The front quarter of a toy's battery box is closed for good over the circuit board; a lid behind it opens. Datum: box underside z = 0; x from the middle, y rearward.

- Seats on the tray's rim at z 9.5, 56 mm wide, from y -5.6; outer top at z 21.
- The lid starts at y 15.5. Its two tongues, 3.4 mm wide at x ±22.2, slide underneath as far as y 13.1, z 17.9 to 19.3.
- Board top at z 9.4. 2.2 mm tapping screws come up through it at (±14, 0), reach z 15.9, and must clamp it.
- Switch knob 7.5 × 5 mm at (7, 9), moving 4 mm along x.
- Lamp, 3 mm, at (-5, 7).
- Plugs of 7 × 3.8 mm enter from both sides at y 5, z 11.6.
- Contacts at y 16.2, top z 18.2, must not lift.
- 20,000 a year.

Everything meets the cover from below, from the sides or through its top, so it is an ABS shell with 1.4 mm walls, drawn along z. Inside, the step where the lip begins leans 0.7 degrees forward, from y 14 at its foot to y 13.88 at the ceiling, and so frees the mould's core. Leaning the other way, over its 10.1 mm of height it would catch the core by 0.12 mm.

The plug windows, 8 × 4.2 mm, are open at the bottom seam. The mould's halves can then form them without slides, closing on faces that lean 3 degrees. Two bosses reach down to the board and clamp it when the screws are driven, with 6.5 mm of screw in each. About 4.2 mm of that is full thread in plastic, as the screw's point takes 1.8 mm and the hole's flared mouth 0.5 mm.

At the rear a lip 1 mm thick runs on under the lid. It backs the seam, so no gap opens into the box but for 0.3 mm at each side of the lid's tongues, and lies 0.2 mm above the contacts to keep them down. Notches 4 mm wide let the lid's tongues through.

The switch slot is 12.5 × 6 mm: knob, travel and 0.5 mm at each end. It lies in a panel raised by 0.6 mm. The lamp's hole is 3.2 mm, in a step of 0.25 mm.

The part in FreeCAD (millimetres):

```python
"""Box cover. Its lip backs the seam to the lid on top and down both sides, and holds the front contacts down."""

from math import radians, tan

import FreeCAD as App
import Part
from FreeCAD import Vector

PITCH = 7
DRAFT, RIB_DRAFT, BORE_DRAFT = 1, 0.7, 0.6
SHUT_OFF = 3  # draft of the edges along which the two halves of a mould close on each other
PLAY = 0.2  # between mouldings that run or slip together
NECK_X = 2 * PITCH
SCREW_D = 2.2
SCREW_PILOT = 1.65
SCREW_BOSS = 4.6
BOX_HALF, BOX_FRONT, BOX_REAR, BOX_HIGH = 28, -5.6, 83, 21
BOX_WALL = 1.4
BOX_FRONT_R = 4.6
BOX_TOP_R = 4.2
COVER_SEAM = 9.5
SPLIT_Y = 15.5
SPLIT_GAP = 0.15
LAP_ROOT, LAP_LONG, LAP_THICK = 1.5, 1.2, 1  # the cover's lip under the lid, before and behind the seam
WINDOW_WIDE = 8
WINDOW_HIGH = 4.2
SOCKET_Y = 5
LAMP_AT = (-5, 7)
LAMP_D = 3
SWITCH_AT = (7, 9)
PANEL_AT, PANEL_SIZE, PANEL_HIGH = (7, 6), (19, 14), 0.6
FIELD_AT, FIELD_SIZE, FIELD_HIGH = (-8, 7.5), (15, 11), 0.25  # the low step round the lamp
SLIDER_SIZE = (7.5, 5)
COVER_SCREWS = [(-NECK_X, 0), (NECK_X, 0)]
TONGUE_X = 22.2
TONGUE_WIDE = 3.4
TONGUE_PLAY = 0.3
BOARD_TOP = 9.4
SWITCH_TRAVEL = 4


def lean(height, angle=DRAFT):
    return height * tan(radians(angle))


def tube(diameter, height, draft=RIB_DRAFT):
    """A drafted boss that stands on z = 0 and has that diameter at its tip."""
    return Part.makeCone(diameter / 2 + lean(height, draft), diameter / 2, height)


def pilot(height):
    """A tapping screw's drafted hole, from z = 0 up to a face."""
    r, neck = SCREW_PILOT / 2, height - 0.5
    r_neck = r + lean(neck, BORE_DRAFT)
    bore = Part.makeCone(r, r_neck, neck)
    mouth = Part.makeCone(r_neck, SCREW_D / 2, height - neck, Vector(0, 0, neck))
    return bore.fuse(mouth)


def rounded(at, size, radius, z, inset=0):
    """The outline of a rounded rectangle about a point, at height z."""
    r = radius - inset
    dx, dy = size[0] / 2 - radius, size[1] / 2 - radius
    arcs = []
    for sx, sy, start in ((1, -1, 270), (1, 1, 0), (-1, 1, 90), (-1, -1, 180)):
        centre = Vector(at[0] + sx * dx, at[1] + sy * dy, z)
        arcs.append(Part.makeCircle(r, centre, Vector(0, 0, 1), start, start + 90))
    edges = []
    for arc, following in zip(arcs, arcs[1:] + arcs[:1]):
        edges += [arc, Part.makeLine(arc.Vertexes[-1].Point, following.Vertexes[0].Point)]
    return Part.Wire(edges)


def raised(at, size, radius, height, taper=25):
    """A step with sloped sides on top of the box."""
    foot = rounded(at, size, radius, BOX_HIGH)
    top = rounded(at, size, radius, BOX_HIGH + height, lean(height, taper))
    return Part.makeLoft([foot, top], True, True)


def box_plan(z, inset=0):
    """The box from above, at height z."""
    at = (0, (BOX_FRONT + BOX_REAR) / 2)
    size = (2 * BOX_HALF, BOX_REAR - BOX_FRONT)
    return rounded(at, size, BOX_FRONT_R, z, inset)


def hood(seam, inset=0):
    """The box above a seam, or with an inset the room inside it."""
    top = BOX_HIGH - inset
    body = Part.makeLoft([box_plan(seam, inset), box_plan(top, inset + lean(top - seam))], True, True)
    rim = [e for e in body.Edges if e.BoundBox.ZMin > top - 0.1]
    return body.makeFillet(BOX_TOP_R - inset, rim)


def windows():
    """The two openings for the motor's plug."""
    x, half = BOX_HALF + 0.5, WINDOW_WIDE / 2
    half_top = half - lean(WINDOW_HIGH, SHUT_OFF)
    top = COVER_SEAM + WINDOW_HIGH
    outline = Part.makePolygon([
        Vector(-x, SOCKET_Y - half, COVER_SEAM),
        Vector(-x, SOCKET_Y + half, COVER_SEAM),
        Vector(-x, SOCKET_Y + half_top, top),
        Vector(-x, SOCKET_Y - half_top, top),
        Vector(-x, SOCKET_Y - half, COVER_SEAM),
    ])
    return Part.Face(outline).extrude(Vector(2 * x, 0, 0))


def across_cover(y):
    """A drafted face across the cover, which leans forward toward the top, for the mould's cavity and core alike."""
    return App.Placement(Vector(0, y, COVER_SEAM), App.Rotation(Vector(0, 0, 1), Vector(0, 1, lean(1, RIB_DRAFT))))


def lip_end():
    """The rear face of the cover's lip, which is longest at its foot."""
    top = BOX_HIGH - BOX_WALL - PLAY
    return App.Placement(Vector(0, SPLIT_Y + LAP_LONG, top), App.Rotation(Vector(0, 0, 1), Vector(0, 1, lean(1, SHUT_OFF))))


def keep_before(shape, plane):
    """The part of a shape that lies before a face across the cover."""
    rest = Part.makeBox(200, 200, 200, Vector(-100, -100, 0))
    return shape.cut(rest.transformed(plane.toMatrix()))


def cover_room():
    """The room under the cover: narrower under the lip, which is notched for the lid's tongues."""
    room = hood(COVER_SEAM, BOX_WALL)
    wide = TONGUE_WIDE + 2 * TONGUE_PLAY
    notches = []
    for side in (1, -1):
        corner = Vector(side * TONGUE_X - wide / 2, SPLIT_Y - 2 * LAP_ROOT, COVER_SEAM)
        notches.append(room.common(Part.makeBox(wide, 4 * LAP_ROOT, BOX_HIGH, corner)))
    front = keep_before(room, across_cover(SPLIT_Y - LAP_ROOT))
    under_lip = hood(COVER_SEAM, BOX_WALL + PLAY + LAP_THICK)
    return front.fuse(under_lip).removeSplitter().multiFuse(notches).removeSplitter()


ceiling = BOX_HIGH - BOX_WALL
part = keep_before(hood(COVER_SEAM), across_cover(SPLIT_Y - SPLIT_GAP))
lip = keep_before(hood(COVER_SEAM, BOX_WALL + PLAY), lip_end())
part = part.fuse(lip).removeSplitter()
part = part.cut(cover_room()).cut(windows())

part = part.fuse(raised(FIELD_AT, FIELD_SIZE, 1.5, FIELD_HIGH)).removeSplitter()
part = part.fuse(raised(PANEL_AT, PANEL_SIZE, 3.5, PANEL_HIGH)).removeSplitter()

slot_size = (SLIDER_SIZE[0] + SWITCH_TRAVEL + 1, SLIDER_SIZE[1] + 1)
slot = Part.Face(rounded(SWITCH_AT, slot_size, 1, ceiling)).extrude(Vector(0, 0, BOX_WALL + PANEL_HIGH))
lamp = Part.makeCylinder((LAMP_D + PLAY) / 2, BOX_WALL + PANEL_HIGH, Vector(*LAMP_AT, ceiling))
part = part.cut(slot).cut(lamp)

places = [App.Placement(Vector(*at, ceiling), App.Rotation(Vector(1, 0, 0), 180)) for at in COVER_SCREWS]
for place in places:  # they clamp the board
    part = part.fuse(tube(SCREW_BOSS, ceiling - BOARD_TOP).transformed(place.toMatrix())).removeSplitter()
    part = part.cut(pilot(ceiling - BOARD_TOP).transformed(place.toMatrix()))

result = part.removeSplitter()
Part.show(result)
```
